The back rest of a walking exoskeleton has a side wing that curves round the patient's flank. Please add a cushion on its cloth cover, low on the flat part of the wing, where the frame bears on the patient during a step.

That flat is 35 mm wide from the end of the curve to the wing's edge, and its edge runs straight from 40 mm above the hip axis upward. Centre the cushion 76 mm above the hip axis. It is sewn to the cover and gets washed with it, many times. The same piece should serve left and right, so 200 are needed a year.

A cushion that is washed with its cover should be cloth all through, so this is a flat piece of quilted fabric, 5 mm thick, cut to outline, overlocked all round and sewn on. Without the overlocking, the cut edge would fray in the wash.

It is 28 mm wide. On a 35 mm flat that leaves a margin for the seam on both sides and keeps the pad off the curve, where it would pucker. It is 72 mm high, so when centred at 76 mm it starts at 40, just where the wing's edge becomes straight.

The corners have an 8 mm radius, so that the seam runs round them without a sharp turn and no corner lifts in the wash. The outline is symmetrical both ways, and one cut piece fits either wing.

The model, in FreeCAD:

```python
"""Wing pad. The origin is the pad's own centre, which goes 76 above the hip axis; X runs across the wing, Y along its height and Z through the thickness."""

import FreeCAD as App
import Part
from FreeCAD import Vector

QUILT = 5


def wing_pad_blank():
    pad = Part.makeBox(28, 72, QUILT, Vector(-14, -36, -QUILT / 2))
    corners = [e for e in pad.Edges if e.BoundBox.ZLength > QUILT / 2]
    return pad.makeFillet(8, corners)


result = wing_pad_blank()
Part.show(result)
```
